Two places inside a robot need a stand-off to hold a 25 mm cable bundle away from a cast face. Both offer the same pair of M6 threads, 38 mm apart. In one, the bundle must be gripped by a bought clip with an M6 screw about 80 mm from the face, firmly enough that it cannot slide as the joint turns. In the other it is only strapped, 90 to 105 mm from the face. The bundle tugs with about 30 N. The back of the clip cannot be reached with a spanner once the bracket is in place. One shape should serve both places, 1,600 pieces a year.

An L-shaped strip does this with one bend. It is laser-cut from 3 mm galvanised sheet, 20 mm wide, and needs no further finish.

The foot is 66 mm long, with two 6.6 mm holes for the M6 screws. The tongue rises 110 mm. An 8.7 mm hole at 82 mm takes a pressed-in M6 nut, so the clip's screw is driven from the front alone. Above it, a 12 mm square slot leaves a 6 mm bridge at the end for a cable tie. Having both features on every piece lets one part number fill both places.

A 30 N tug near the top bends the strip with about 3 N m. On a 20 × 3 mm section that is roughly 100 MPa, below the yield of this soft sheet. The inside of the bend has a 3 mm radius, equal to the thickness, so the zinc does not crack badly.

CAD program (CadQuery, mm):

```python
"""Long bracket."""

import cadquery as cq

CLINCH = {4: (5.4, 7.9, 2), 5: (6.4, 8.7, 2), 6: (8.7, 11, 4)}  # self-clinching nuts: hole, outside, height
BRACKET_WIDE, BRACKET_THICK, BRACKET_PITCH, BRACKET_TOE, BRACKET_HEEL = 20, 3, 38, -28, 38
LONG_TONGUE = 110
BRACKET_HOLE = 6.6
TIE_BRIDGE = 6
TIE_SLOT = 12
CLIP_DOWN = 28

tongue = LONG_TONGUE
hole = BRACKET_HOLE
inside = BRACKET_HEEL - BRACKET_THICK

strip = (
    cq.Workplane("XZ")
    .polyline([
        (BRACKET_TOE, 0),
        (BRACKET_HEEL, 0),
        (BRACKET_HEEL, tongue),
        (inside, tongue),
        (inside, BRACKET_THICK),
        (BRACKET_TOE, BRACKET_THICK),
    ])
    .close()
    .extrude(BRACKET_WIDE / 2, both=True)
)
strip = (
    strip.edges("|Y")
    .edges(cq.selectors.NearestToPointSelector((inside, 0, BRACKET_THICK)))
    .fillet(BRACKET_THICK)
)
strip = (
    strip.edges("|Y")
    .edges(cq.selectors.NearestToPointSelector((BRACKET_HEEL, 0, 0)))
    .fillet(2 * BRACKET_THICK)
)

holes = (
    cq.Workplane("XY")
    .rarray(BRACKET_PITCH, 1, 2, 1)
    .circle(hole / 2)
    .extrude(BRACKET_THICK)
)
tie_slot = (
    cq.Workplane("YZ")
    .center(0, tongue - TIE_BRIDGE - TIE_SLOT / 2)
    .rect(TIE_SLOT, TIE_SLOT)
    .extrude(BRACKET_HEEL + 1)
    .edges("|X")
    .fillet(1.5)
)
clip = (
    cq.Workplane("YZ")
    .center(0, tongue - CLIP_DOWN)
    .circle(CLINCH[6][0] / 2)
    .extrude(BRACKET_HEEL + 1)
)

result = strip.cut(holes).cut(tie_slot).cut(clip)
```
